- End piece of a telescopic brace under an operating table. It takes hold of an upright steel bar and steadies a surgical arm's base.
- Brace: a level square tube, 20 × 20 mm outside, 17 × 17 mm inside. Its lower wall has a Ø5.5 hole 12.5 mm from the end.
- Bar: 25 × 10 mm, the 25 mm side square to the brace. Its near face is 12 mm beyond the tube's end. The brace swings level round its far end, so the bar is approached sideways.
- Load: 260 N along the brace, pushing or pulling, without rattle.
- Set by hand, without tools, at each mounting.
- 150 a year; may get wet.

Since the brace swings onto the bar, the claw is a hook that opens sideways. Its slot is 10.4 mm wide, so a 10 mm bar slips in, and 29 mm deep, enough for the full 25 mm. A hand screw in an M5 thread through the outer arm then presses the bar against the inner one and takes out the play.

That screw loads the claw more than the brace does. Finger torque of 1 N m gives about 1 kN. In the 9 × 16 mm back wall, 19.6 mm from the screw, that bends with 91 MPa and pulls with 7. Even with the 260 N added it is about 123 MPa, under half of 6061's yield. Both arms are 9 mm too.

A 16 × 16 mm spigot goes 25 mm into the tube and is held by one M5 screw from below. The whole outline lies in one plane, so it is milled from flat bar and has two holes drilled and tapped.

The part in CadQuery (millimetres):

```python
"""Brace claw."""

import cadquery as cq

BRACE_TOP = -277
BRACE = 16
BRACE_TUBE_END = 420
CLAW_SPIGOT = 25
CLAW_WALL = 9
CLAW_MOUTH = 14
RAIL_HEIGHT = 25
RAIL_WIDTH = 10

CLAW_SCREW_Y, CLAW_ROOT = BRACE_TUBE_END - CLAW_SPIGOT / 2, BRACE_TUBE_END + 3
CLAW_END = CLAW_ROOT + 2 * CLAW_WALL + RAIL_WIDTH + 0.4


def make_brace_claw():
    """Swings onto an upright bar of 25 x 10 under the table, and is clamped to it.
    y runs along the brace, whose tube ends at y = 420; z is up, and the claw's top lies at z = -277."""
    start, near, far, back = BRACE_TUBE_END - CLAW_SPIGOT, CLAW_ROOT + CLAW_WALL, CLAW_END - CLAW_WALL, -RAIL_HEIGHT / 2 - 2.6
    inner_corners = cq.selectors.BoxSelector(
        (back - 1, CLAW_ROOT - 1, BRACE_TOP - BRACE), (BRACE / 2 + 1, far + 1, BRACE_TOP)
    )
    claw = (
        cq.Workplane("XY", origin=(0, 0, BRACE_TOP))
        .polyline([
            (-BRACE / 2, start), (BRACE / 2, start), (BRACE / 2, CLAW_ROOT), (CLAW_MOUTH, CLAW_ROOT),
            (CLAW_MOUTH, near), (back, near), (back, far), (CLAW_MOUTH, far),
            (CLAW_MOUTH, CLAW_END), (back - CLAW_WALL, CLAW_END), (back - CLAW_WALL, CLAW_ROOT), (-BRACE / 2, CLAW_ROOT),
        ])
        .close()
        .extrude(-BRACE)
        .edges("|Z").edges(inner_corners).fillet(2.6)
        .edges("|Z and (<Y or (>X and (not >Y)))").chamfer(1)
        .edges("|Z and >X and >Y").fillet(3)
        .edges("|Z and <X").fillet(5)
    )
    spigot_screw = cq.Workplane("XY", origin=(0, CLAW_SCREW_Y, BRACE_TOP)).circle(5 / 2).extrude(-BRACE)
    claw_screw = cq.Workplane("XZ", origin=(0, CLAW_END, BRACE_TOP - BRACE / 2)).circle(5 / 2).extrude(CLAW_WALL)
    return claw.cut(spigot_screw).cut(claw_screw)


result = make_brace_claw()
```
